Please draw the foot for a thin mast that holds a 45 g satellite receiver about 160 mm above a drone's deck. The datum is the mast's axis on the deck's top face. The mast is a carbon tube, 8 mm outside and 6 inside, and must stand upright without play, as the receiver also holds the compass. Two M3 threads in the deck lie 11 mm to each side of the axis. A hood's seal runs past at 17.5 mm. The receiver's lead, 2.2 mm thick, comes along the deck at right angles to the line of the screws and has to go up inside the tube. It passes a rubber bush that fits a 5.5 mm hole at height 6.5. The foot sits in the open and is hosed daily. 400 a year.

The shape is round but for three holes, so it is turned from 6061-T6 bar. The holes follow in a jig, and the foot is anodised. Aluminium does not disturb the compass.

The flange is 30 mm across and 3 thick, which leaves 2.5 mm to the hood's seal. It has two 3.4 mm holes. The body stands 30 mm high and tapers from 14 to 12 mm, so the screw heads clear it by about 1 mm.

From height 12 upward the bore is 8.1 mm and takes 18 mm of tube, bonded in; that length holds it upright. Below, a 6 mm bore leaves a shoulder on which the tube rests, and continues the tube's own inside. The lead enters through the 5.5 mm side hole and turns up this bore, with no edge of the tube in its way.

The part in build123d (millimetres):

```python
"""Mast foot."""

from build123d import *

M3_CLEAR = 3.4
MAST_D = 8
MAST_SCREW_X = 11
MAST_FLANGE = 3
MAST_FOOT_H = 30
MAST_SEAT = 12
MAST_FLANGE_D, MAST_FOOT_ROOT_D, MAST_FOOT_TIP_D, MAST_SEAT_D = 30, 14, 12, MAST_D + 0.1
MAST_WAY_D, MAST_LEAD_D, MAST_LEAD_Z = 6, 5.5, 6.5
HIGH = (Align.CENTER, Align.CENTER, Align.MAX)
ALONG_Y = (-90, 0, 0)


def outline(points, plane=Plane.XY):
    """A sketch with these corners; a third number rounds that corner."""
    with BuildSketch(plane) as sketch:
        with BuildLine():
            Polyline([p[:2] for p in points], close=True)
        make_face()
        for x, y, r in (p for p in points if len(p) == 3):
            fillet(sketch.vertices().sort_by_distance((x, y, 0))[0], r)
    return sketch.sketch


def turned(points):
    """A body of revolution about z, from its half section (radius, z)."""
    section = outline(points, Plane.XZ)
    with BuildPart() as part:
        revolve(section, Axis.Z)
    return part.part


way, seat, flange = MAST_WAY_D / 2, MAST_SEAT_D / 2, MAST_FLANGE_D / 2
body = turned([(way, 0), (flange, 0), (flange, MAST_FLANGE), (MAST_FOOT_ROOT_D / 2, MAST_FLANGE), (MAST_FOOT_TIP_D / 2, MAST_FOOT_H), (seat, MAST_FOOT_H), (seat, MAST_SEAT), (way, MAST_SEAT)])
with BuildPart() as part:
    add(body)
    with GridLocations(2 * MAST_SCREW_X, 0, 2, 1):
        Hole(M3_CLEAR / 2)
    with Locations((0, 0, MAST_LEAD_Z)):
        Cylinder(MAST_LEAD_D / 2, 10, rotation=ALONG_Y, align=HIGH, mode=Mode.SUBTRACT)

result = part.part
```
